Twelve acetal balls of 5 mm run between two flat races in the swivel of a pool cleaner. They need a cage, so that they stay evenly spaced and go into the assembly as one unit. It is made of two rings, face to face; we need 120,000 rings a year, two per cleaner.

With the balls' middle plane as datum, the races are at +2.5 and -2.5 mm. The balls' centres lie on a 46.8 mm circle. A 39 mm pipe turns inside the cage, and the nut round it has a bore of 54.7 mm.

The balls carry the whole hose pull of 100 N, and the cage none of it. Turning is slow, lubricated only by pool water with some grit. Assembly is by hand, without screws or glue, and the price matters.

Two identical rings need only one mould, so each has six hooks and six notches placed so that a turned-over copy fits its partner.

The ring is 1.5 mm thick, 54 mm outside and 39.6 mm inside, which leaves 0.3 mm round the pipe and about as much in the nut. Its twelve pockets are conical: 5.6 mm across at the middle plane and 4.5 mm at the back. A 5 mm ball can't fall through but still stands out to touch both races.

The hooks are 2 mm wide and catch 0.4 mm over the other ring's back. A slit of 6.4 x 0.8 mm behind each lets it spring. Their tips end 2.15 mm from the middle plane, clear of the races at 2.5 mm.

PP bends without cracking at the hooks and takes up no water. It is moulded between two plates; the core rises through each slit to form the underside of the hook.

The part in build123d (millimetres):

```python
"""Cage ring. Two of these clip together round the balls: the hooks of each catch in the notches of the other.
Z = 0 is the ring's back; the balls' middle plane lies at Z = 1.5, and the hooks point up through it"""

from build123d import *

JOURNAL_D = 39
BALL_D, BALL_CIRCLE, BALLS, CAGE_T, CAGE_HOOK_R, CAGE_HOOK_W = 5, 23.4, 12, 1.5, 25.7, 2

r, back = CAGE_HOOK_R, 2 * CAGE_T + 0.05
with BuildPart() as ring:
    with BuildSketch():
        Circle(27)
        Circle(JOURNAL_D / 2 + 0.3, mode=Mode.SUBTRACT)
        with PolarLocations(r + 0.9, BALLS // 2, start_angle=-180 / BALLS):
            Rectangle(2, CAGE_HOOK_W + 0.4, mode=Mode.SUBTRACT)
        with PolarLocations(r - 0.4, BALLS // 2, start_angle=180 / BALLS):  # a slit behind each hook lets it spring
            SlotOverall(6.4, 0.8, rotation=90, mode=Mode.SUBTRACT)
    extrude(amount=CAGE_T)
    with PolarLocations(BALL_CIRCLE, BALLS):
        Cone(BALL_D / 2 - 0.25, BALL_D / 2 + 0.3, CAGE_T, align=(Align.CENTER, Align.CENTER, Align.MIN), mode=Mode.SUBTRACT)
    with BuildSketch(Plane.XZ):
        Polygon((r, 1), (r + 1, 1), (r + 0.9, back + 0.6), (r + 0.2, back + 0.6), (r - 0.5, back + 0.1), (r - 0.5, back), (r, back), align=None)
    hook = extrude(amount=CAGE_HOOK_W / 2, both=True, mode=Mode.PRIVATE)
    with PolarLocations(0, BALLS // 2, start_angle=180 / BALLS):
        add(hook)

result = ring.part
```
